Between a hub motor's fixed axle and its ring of laminations, something must hold the ring true and carry its torque, 15 N m at peak. It also leads the windings' heat, about 28 W at the rated torque, to the axle. The air gap outside the ring is only 0.5 mm.

Axial positions, from the wheel's inner face:
- Axle: a 19 mm press seat from 25 to 39.5, with a 22 mm shoulder at 25.
- Laminations: 62 mm bore, from 12 to 37, pressed on from the low end.
- Coils: outside 35 mm radius, up to 41.
- Turning hub: from 40 within 20 mm radius, and from 49 beyond that.
- Leads: they leave the axle between 9 and 23, and need free space out to 27 mm radius there.

Yearly need: 200,000.

The leads need the middle of the motor, so the carrier is a hollow drum with its web at the far end. Die-cast A380 gives that shape in one pull at this volume, and conducts heat well.

A hub 14 mm long sits on the axle against the shoulder. A 3 mm web joins it to a ring about 3 mm thick, which fills the laminations' bore over their whole 25 mm. A lip of 33.5 mm radius stops the stack at 37, and stays inside the coils.

Six 10 mm holes lighten the web. About 67 mm of metal is left on their circle of 20.5 mm radius. The peak torque is 730 N there, or 3.6 MPa in shear.

The 19 mm bore and the outer seat are turned in one chucking, because any offset between them comes straight off the 0.5 mm air gap. The outer seat is 0.06 mm over the stack's bore, for the press.

CAD program (FreeCAD, mm):

```python
"""Stator carrier."""

import math
import FreeCAD as App
import Part
from FreeCAD import Vector

STOCK = 0.4  # left on cast faces that are machined
STATOR_BORE = 62
STACK_Z = (12, 37)
CARRIER_BORE = 19
CARRIER_Z = 25
STACK_PRESS = 0.06


def outline(corners):
    """A polygon through (x, z, corner radius), counter-clockwise."""
    points = [Vector(x, 0, z) for x, z, radius in corners]
    starts, middles, ends = [], [], []
    for k, (x, z, radius) in enumerate(corners):
        here = points[k]
        if radius:
            a = (points[k - 1] - here).normalize()
            b = (points[(k + 1) % len(points)] - here).normalize()
            half = a.getAngle(b) / 2
            setback = radius / math.tan(half)
            starts.append(here + a * setback)
            middles.append(here + (a + b).normalize() * (radius / math.sin(half) - radius))
            ends.append(here + b * setback)
        else:
            starts.append(here)
            middles.append(None)
            ends.append(here)
    edges = []
    for k, middle in enumerate(middles):
        edges.append(Part.LineSegment(ends[k - 1], starts[k]).toShape())
        if middle is not None:
            edges.append(Part.Arc(starts[k], middle, ends[k]).toShape())
    return Part.Face(Part.Wire(edges))


def lean(height, draft):
    return abs(height) * math.tan(math.radians(draft))


def post(diameter, z0, z1, draft, x=0):
    """A round post of that diameter at z0, raised to z1. A positive draft narrows it on the way, a negative one widens it."""
    high = abs(z1 - z0)
    return Part.makeCone(diameter / 2, diameter / 2 - lean(high, draft), high, Vector(x, 0, z0), Vector(0, 0, z1 - z0))


def turned(profile):
    """The solid that a profile of (r, z) or (r, z, corner radius) sweeps about Z."""
    return outline([(*p, 0)[:3] for p in profile]).revolve(Vector(0, 0, 0), Vector(0, 0, 1), 360)


def around(shape, count, start=0):
    return [shape.rotated(Vector(0, 0, 0), Vector(0, 0, 1), start + 360 * k / count) for k in range(count)]


def carrier_casting():
    bore, rim, (z0, z1) = CARRIER_BORE / 2 - STOCK, STATOR_BORE / 2 + STOCK, STACK_Z
    carrier = turned([(bore, CARRIER_Z - STOCK), (13.2, CARRIER_Z - STOCK), (13.5, z1 - 1, 1), (27.4, z1 - 1, 1), (28.1, z0), (rim, z0), (rim + 0.3, z1 - STOCK), (33.5, z1 - STOCK),
                      (33.4, z1 + 4), (30, z1 + 4), (29, z1 + 2), (bore - 0.4, z1 + 2)])
    return carrier.cut(around(post(10, z1 + 2, z1 - 1, -3, x=20.5), 6, 30))


bore, rim, (z0, z1) = CARRIER_BORE / 2, (STATOR_BORE + STACK_PRESS) / 2, STACK_Z
carrier = carrier_casting()
carrier = carrier.cut(turned([(0, z0), (15, z0), (15, CARRIER_Z), (bore + 0.5, CARRIER_Z), (bore, CARRIER_Z + 0.5), (bore, z1 + 3), (0, z1 + 3)]))
carrier = carrier.cut(turned([(rim - 0.5, z0), (35, z0), (35, z1), (rim, z1), (rim, z0 + 0.5)]))

result = carrier.removeSplitter()
Part.show(result)
```
